- Carries the drive and claws that hold a 35 mm vial while a robot turns its cap.
- Datum: drive axis x = y = 0, forward -y, right +x, z = 0 where the vial stands. The vial is set down at y -43 and pushed to -59.
- Servo, 28.5 wide: front face z 15, y -11.25 to 35.25, 34 deep; M2.5 threads in its right side at y 4 and 28, z 4 and -8. Its plug, underneath at right, must be reachable.
- Bearing 37 x 7 mm, top at z 25; a plate turns above z 27.
- Claws: sockets 7.2 x 8.2 x 3.6 mm at (±26.5, -65), M3 holes at (±27.5, -54) and (±27.5, -38). Each takes 120 N, 23 mm up.
- Rail 30 x 30 on the bench, M6 slot on top; its front top edge is at y 47, z -19. The base slopes 10° down, away from it.
- 20 N downward on the vial. Servo up to 50 °C.
- Ten a year.

The rail lies behind the vial, so the base hangs from it by a flange 12 mm thick and 68 mm wide. The 20 N push acts 106 mm in front of the rail: 20 x 106 / (68 x 12² / 6) = 1.3 MPa. The front edge clears the bench by 1.5 mm.

A tower behind the vial holds the servo in a pocket open below, so it can be changed without disturbing the bearing. The bearing sits on a shoulder, in a 37.4 mm bore that leaves room for glue. A bay open to the right and below admits finger and thumb to the plug. A 42 mm scoop in the tower's front gives the vial room to be set down.

Tenons of 7 x 8 mm locate the claws; 120 N shears one at 2 MPa. Each claw also pulls on two M3 inserts, 6.5 mm from the base's side, with 120 x 23 / 6.5 = 425 N at most.

PLA printed on the underside, with support under the flange, which hangs 2 to 8 mm above the bed, suits ten a year and bears the servo's 50 °C, but only just: it softens at 55 °C.

CAD program (CadQuery, mm):

```python
"""Clamp base. z = 0 is its underside, 27 below the brief's datum, where the vial stands; x and y are the brief's."""

import cadquery as cq

M25_HOLE = (2.9, 5.0)
M6_HOLE = (6.6, 13)
INSERT_D = 4.0
INSERT_HOLE_L = 7.5
FLANGE = 5  # under every M6 head
SERVO_GRIP = 3  # under every head that draws a print onto a servo
PROFILE = 30
HALF = PROFILE / 2
SERVO_W = 28.5
SERVO_L = 46.5
SERVO_NOSE = 11.25
SERVO_SIDE_YS = (-4, -28)
SERVO_SIDE_ZS = (-11, -23)
CLAMP_SLOPE, CLAMP_Z, CLAMP_SIDE, CLAMP_FRONT, CLAMP_BACK, CLAMP_FLOOR, CLAMP_TOP = 10, 22, 34, -72, 46, 27, 52
TOWER_X, TOWER_FRONT, TOWER_SCOOP, CLAMP_FLANGE_TOP, CLAMP_SCREW_X = 22, -31, (-43, 42), 42, 20  # the scoop: its y and diameter
BEARING_D = 37
BEARING_W = 7
BEARING_SHOULDER = 33
PLATE_HUB_L = 10
PLUG_BAY = (-2, 35, 15)  # open to the right and below, for finger and thumb: from y, to y, height
CLAW_SCREWS = [(27.5, -54), (27.5, -38)]
TENON_AT = (26.5, -65)
TENON = (7, 8, 3)
PAD_BACK = 17


def block(x0, x1, y0, y1, z0, z1):
    return cq.Workplane("XY", origin=(x0, y0, z0)).box(x1 - x0, y1 - y0, z1 - z0, centered=False)


def screw_holes(size, seats, grip, sunk):
    """A clearance hole under each screw's seat and a counterbore over it."""
    clearance = seats.circle(size[0] / 2).extrude(-grip)
    counterbore = seats.circle(size[1] / 2).extrude(sunk)
    return clearance.union(counterbore)


def both_sides(points):
    return points + [(-u, v) for u, v in reversed(points)]


SERVO_TOP = CLAMP_TOP - PLATE_HUB_L
TOWER_SEATS = [(-y, SERVO_TOP + z) for y in SERVO_SIDE_YS for z in SERVO_SIDE_ZS]
CLAMP_ON_RAIL = cq.Location((0, -HALF, CLAMP_Z), (1, 0, 0), CLAMP_SLOPE) * cq.Location((0, -CLAMP_BACK, 0))

rail = CLAMP_ON_RAIL.inverse
scoop = (
    cq.Workplane("XY", origin=(0, TOWER_SCOOP[0], CLAMP_FLOOR))
    .circle(TOWER_SCOOP[1] / 2)
    .extrude(CLAMP_TOP - CLAMP_FLOOR)
)
tenons = (
    cq.Workplane("XY", origin=(0, 0, CLAMP_FLOOR))
    .pushPoints(both_sides([TENON_AT]))
    .rect(*TENON[:2])
    .extrude(TENON[2])
    .faces(">Z")
    .edges()
    .chamfer(0.6)
)
body = (
    block(-CLAMP_SIDE, CLAMP_SIDE, CLAMP_FRONT, CLAMP_BACK, 0, CLAMP_FLOOR)
    .union(block(-TOWER_X, TOWER_X, TOWER_FRONT, CLAMP_BACK, CLAMP_FLOOR, CLAMP_TOP))
    .cut(scoop)
    .union(tenons)
)

# the flange that hooks over the rail
hook = [(-HALF, CLAMP_Z), (-HALF, PROFILE), (PAD_BACK, PROFILE), (PAD_BACK, CLAMP_FLANGE_TOP), (-HALF - 8, CLAMP_FLANGE_TOP)]
flange = (
    cq.Workplane(cq.Plane(rail * cq.Plane.named("YZ").location))
    .polyline(hook)
    .close()
    .extrude(CLAMP_SIDE, both=True)
)
rail_seats = (
    cq.Workplane(cq.Plane(rail))
    .workplane(offset=PROFILE + FLANGE)
    .pushPoints([(-CLAMP_SCREW_X, 0), (CLAMP_SCREW_X, 0)])
)
body = body.union(flange).cut(screw_holes(M6_HOLE, rail_seats, FLANGE, PROFILE))

# the servo's pocket, open below, the bay at its socket, and the bearing's seat
left, right, front, back = -SERVO_W / 2 - 0.5, SERVO_W / 2, -SERVO_NOSE - 0.3, SERVO_L - SERVO_NOSE + 0.3
body = (
    body.cut(block(left, right, front, back, 0, SERVO_TOP + 0.4))
    .faces("<Z")
    .edges(cq.selectors.BoxSelector((left - 1, front - 1, -1), (right + 1, back + 1, 1)))
    .chamfer(0.8)
    .cut(block(0, CLAMP_SIDE, *PLUG_BAY[:2], 0, PLUG_BAY[2]))
)
seat = BEARING_D + 0.4  # room for the glue
bearing = (
    cq.Workplane("XZ")
    .polyline([
        (0, SERVO_TOP),
        (BEARING_SHOULDER / 2, SERVO_TOP),
        (BEARING_SHOULDER / 2, CLAMP_TOP - BEARING_W),
        (seat / 2, CLAMP_TOP - BEARING_W),
        (seat / 2, CLAMP_TOP - 0.5),
        ((seat + 1) / 2, CLAMP_TOP),
        (0, CLAMP_TOP),
    ])
    .close()
    .revolve(360, (0, 0, 0), (0, 1, 0))
)
tower_seats = cq.Workplane("YZ", origin=(SERVO_W / 2 + SERVO_GRIP, 0, 0)).pushPoints(TOWER_SEATS)
claw_inserts = (
    cq.Workplane("XY", origin=(0, 0, CLAMP_FLOOR))
    .pushPoints(both_sides(CLAW_SCREWS))
    .circle(INSERT_D / 2)
    .extrude(-INSERT_HOLE_L)
)

result = (
    body.cut(bearing)
    .cut(screw_holes(M25_HOLE, tower_seats, SERVO_GRIP, CLAMP_SIDE))
    .cut(claw_inserts)
)
```
